Under a racing quadcopter's main frame is a compartment 10 mm high, with a warm 36 x 58 mm power board at its centre and a buzzer in the middle of that. The part wanted closes it from below, keeps out grass, lets air in, and supports four speed controllers, which foam presses down on it.

Measured from the board's centre (x sideways, y tailward, mm), the controllers are 33 x 17 and centred at (±38, -57) and (±35, 64). Their outer ends slant toward nose and tail, 27° and 17° off the x axis. M3 threads above wait at (±15, -100), (±12.5, -50), (±20, 32), (±15, 74.5) and (±5, 94). Four M3 screw tips on a 30.5 mm square reach 2.4 mm below the compartment's floor level. It lands on damp grass; 20 a year.

Flight loads here are small, so 3 mm plywood is enough. It is laser-cut without tooling and varnished against the damp. The thickness also swallows the four screw tips: they enter 3.4 mm holes and stop 0.6 mm short of the underside.

The outline follows the body and grows four stubs, out to x = 47 at the front and 49 at the rear, so that each controller has wood under it from about its middle outward, except at its tip. Windows under the inner halves let air reach them. Beside the power board, eight slanting vents a side are about 2.2 mm wide, with 3.7 mm of wood between them: narrow enough to stop most grass, and the strips don't snap in handling. A 2.5 mm hole at the centre lets the buzzer out.

Ten 3.4 mm holes take the screws. The nose edge runs 1.8 mm ahead of its front pair, which is the thinnest web I accept there. The shaped cut-outs at nose and tail carry no function.

CAD program (build123d, mm):

```python
"""Belly plate."""

from build123d import *

PLY = 3
M3_CLEAR = 3.4  # laser-cut holes


def both(*points):
    """Each place on the left and on the right."""
    return [(side * x, y) for x, y in points for side in (1, -1)]


def square(pitch):
    return both((pitch / 2, -pitch / 2), (pitch / 2, pitch / 2))


ROOF_POSTS = both((15, -100), (12.5, -50))
DECK_REAR = both((20, 32))
TAIL_FRONT = both((15, 74.5))
TAIL_REAR = both((5, 94))
STACK = square(30.5)  # the standard 30.5 mm flight-controller pattern, M3
NOSE_W = 20
CHEEK = [(NOSE_W, -80), (25, -65)]
WAIST = [(25, -35), (34.5, -25), (34.5, 35), (25, 45)]
TAIL_ROOT = (20, 74.5)
TAIL_W = 15
TAIL_KNEE = 102
BELLY_NOSE_Y = -103.5  # a sound web before the nose screws
BELLY_HALF = [(10, -97), (10, -101), (12, BELLY_NOSE_Y), (NOSE_W, BELLY_NOSE_Y), *CHEEK, (47, -65), (47, -55), *WAIST, (49, 62.5), (49, TAIL_ROOT[1]), TAIL_ROOT, (TAIL_W, TAIL_KNEE)]
VENT = [(22.3, -29.7), (32, -22.5), (32, -19.7), (22.3, -26.9)]
VENT_COUNT, VENT_PITCH = 8, 7.45
FRONT_WINDOW = [(22.3, -57), (35, -57), (35, -52.5), (22.3, -42)]
REAR_WINDOW = [(18.5, 51), (36, 61), (36, 68.5), (18.5, 68.5)]
NOSE_CUTOUT = [(0, -90), (9.8, -84.8), (4.8, -80), (9.8, -80), (14.7, -74.7), (4.8, -70), (0, -79)]
TAIL_CUTOUT = [(0, 69.5), (2.5, 74.5), (4.5, 74.5), (7, 69.5), (9.5, 77), (0, 86)]  # its left half
CENTRE_HOLE = 2.5


def mirrored(points):
    return [(-x, y) for x, y in reversed(points)]


def whole(half):
    """A symmetric outline from its left half."""
    return half + [p for p in mirrored(half) if p[0]]


def polygons(*outlines):
    with BuildSketch() as sketch:
        for points in outlines:
            twice_area = sum(a[0] * b[1] - b[0] * a[1] for a, b in zip(points, points[1:] + points[:1]))
            Polygon(*(points if twice_area > 0 else points[::-1]), align=None)
    return sketch.sketch


outline = polygons(whole(BELLY_HALF))
vents = polygons(VENT, mirrored(VENT))
windows = polygons(FRONT_WINDOW, mirrored(FRONT_WINDOW), REAR_WINDOW, mirrored(REAR_WINDOW), whole(NOSE_CUTOUT), whole(TAIL_CUTOUT))
with BuildPart() as plate:
    with BuildSketch():
        add(outline)
        with Locations(*[(0, k * VENT_PITCH) for k in range(VENT_COUNT)]):
            add(vents, mode=Mode.SUBTRACT)
        add(windows, mode=Mode.SUBTRACT)
        Circle(CENTRE_HOLE / 2, mode=Mode.SUBTRACT)
        with Locations(*ROOF_POSTS, *DECK_REAR, *TAIL_FRONT, *TAIL_REAR, *STACK):
            Circle(M3_CLEAR / 2, mode=Mode.SUBTRACT)
    extrude(amount=PLY)

result = plate.part
```
